Design the outboard support for a small gear pinion in a robot's shoulder and waist joints; it should also keep fingers out of the mesh. Take the servo's face as z = 0, the pinion's axis as centre, and y toward the large wheel. The pinion is 12 mm over its teeth, which lie from z = 21.5 to 29.5, and it ends in a 5 mm journal from z = 30 to 34 for a 695 bearing (5 × 13 × 4). It meets either a wheel of 33 mm tip radius at y = 37.8 or a sector of 54.6 mm at y = 59.4. In the shoulders the leg of a yoke, rounded to 32 mm radius about the wheel's axis, swings past at z = 36.

The support stands on a plastic block, 38 mm wide, whose face is at z = 16. The block has pilot holes for 2.9 mm tapping screws at x = ±15, y = 0 and −20, and reamed 2.98 mm holes at x = ±15, y = −10. Servo screws at x = ±11, y = 8 and −32, with 4.7 mm heads, are tightened afterwards. The bearing takes about 285 N. Fifteen a year.

The centre distance matters most, so dowels locate the bridge and the screws only clamp it. PETG is printed nearly solid. The bearing seat is then bored from the foot and the two 3.03 mm dowel holes are reamed from that bore, so print error drops out. The bearing is bonded into 13.1 mm, against a 1 mm lip, whose top at z = 35 stays 1 mm clear of the yoke's leg.

The load acts 16 mm above the block: 285 × 16 = 4.6 N m. A 21 mm boss with a sloping web behind it carries this into a 7.5 mm foot. The foot runs from y = −25 to 5, which leaves all four servo screws open to the driver.

Toward the wheel the boss is cut open for the mesh. A relief of 56.1 mm radius about y = 59.4 leaves at least 1.5 mm round the tips of the sector and of the smaller wheel, and the bearing's seat passes 0.5 mm above their teeth, so one piece serves all three joints. The rest of the boss closes round the pinion as a guard.

CAD program (build123d, mm):

```python
"""Short bridge."""

from build123d import *

CLEAR = {1.7: 1.9, 2: 2.2, 2.2: 2.6, 2.5: 2.7, 2.9: 3.4, 3: 3.4, 4: 4.5, 5: 5.5}
BOND = 0.05
BEARINGS = {"6805": (25, 37, 7, 28.8), "6801": (12, 21, 5, 14.9), "6704": (20, 27, 4, 22.2), "F688": (8, 16, 5, 10.6), "695": (5, 13, 4, 7.6), "624": (4, 13, 5, 6.9)}
DOWEL_SLIP = 3.03
SERVO_DEPTH = 34
HORN_WINDOW = 21.4
MODULE = 0.6
PINION_TEETH = 18
WHEEL_TEETH = 108
LEAN_TEETH = 180
FACE = 8
CENTRES, LEAN_CENTRES = (MODULE * (PINION_TEETH + teeth) / 2 for teeth in (WHEEL_TEETH, LEAN_TEETH))
MESH_Z, GUARD_GAP = 21.5, 1.5  # from the servo's face to the teeth, and from the teeth to a guard
PINION_SEAT = MESH_Z + FACE + 0.5
BRIDGE_FOOT, BRIDGE_SCREWS, BRIDGE_PINS = 7.5, [(x, y) for x in (-15, 15) for y in (0, -20)], [(-15, -10), (15, -10)]
BLOCK_X = 19
BLOCK_FRONT = -24
BLOCK_BACK = 26
BLOCK_WALL = BLOCK_BACK - BLOCK_FRONT - SERVO_DEPTH
ADD = Mode.ADD
CUT = Mode.SUBTRACT
CENTRE = [(0, 0)]


def across(axis, at):
    """The sketch plane square to an axis: X holds (y, z), Y holds (x, z) and looks along -y, Z holds (x, y)."""
    return {"X": Plane.YZ.offset(at), "Y": Plane.XZ.offset(-at), "Z": Plane.XY.offset(at)}[axis]


def block(x, y, z, mode=ADD):
    with Locations((sum(x) / 2, sum(y) / 2, sum(z) / 2)):
        Box(abs(x[1] - x[0]), abs(y[1] - y[0]), abs(z[1] - z[0]), mode=mode)


def bosses(d, points, span, axis="Z", mode=ADD):
    with Locations(*[across(axis, sum(span) / 2).location * Pos(*point) for point in points]):
        Cylinder(d / 2, abs(span[1] - span[0]), mode=mode)


def holes(d, points, span, axis="Z"):
    bosses(d, points, span, axis, CUT)


def prism(points, span, axis="Z", mode=ADD, radius=0):
    with BuildSketch(across(axis, sum(span) / 2)) as outline:
        with BuildLine():
            FilletPolyline(*points, radius=radius, close=True) if radius else Polyline(*points, close=True)
        make_face()
    extrude(outline.sketch, abs(span[1] - span[0]) / 2, both=True, mode=mode)


def slab(u, v, span, radius, axis="Z", mode=ADD):
    prism([(u[0], v[0]), (u[1], v[0]), (u[1], v[1]), (u[0], v[1])], span, axis, mode, radius)


def turned(*corners, mode=ADD):
    """A body of revolution about Z through corners (diameter, z); a third number chamfers that corner."""
    flat, points = [Vector(c[0] / 2, c[1]) for c in corners], []
    for k, corner in enumerate(corners):
        near = (flat[k - 1], flat[(k + 1) % len(flat)])
        points += [flat[k] + (other - flat[k]).normalized() * corner[2] for other in near] if len(corner) > 2 else [flat[k]]
    with BuildSketch(Plane.XZ) as half:
        with BuildLine():
            Polyline(*points, close=True)
        make_face()
    revolve(half.sketch, Axis.Z, mode=mode)


foot = BLOCK_WALL

_, outside, width, _ = BEARINGS["695"]
top, half, plate = PINION_SEAT + width + 1, outside / 2 + 4, (foot, foot + BRIDGE_FOOT)
with BuildPart() as part:
    slab((-BLOCK_X, BLOCK_X), (-25, 5), plate, 3)
    prism([(-22, foot), (0, foot), (0, top), (-12, top)], (-half, half), "X")
    bosses(2 * half, CENTRE, (foot, top))
    holes(MODULE * (LEAN_TEETH + 2) + 2 * GUARD_GAP, [(0, LEAN_CENTRES)], (foot, PINION_SEAT))
    turned((0, 0), (HORN_WINDOW, 0), (HORN_WINDOW, 8), (outside + 1.5, 8), (outside + 1.5, PINION_SEAT - 0.7), (outside + 2 * BOND, PINION_SEAT),
           (outside + 2 * BOND, PINION_SEAT + width), (outside - 2, PINION_SEAT + width), (outside - 2, top), (0, top), mode=CUT)
    block((-outside / 2, outside / 2), (0, half), (foot, PINION_SEAT), CUT)
    holes(CLEAR[3], BRIDGE_SCREWS, plate)
    holes(DOWEL_SLIP, BRIDGE_PINS, plate)

result = part.part
```
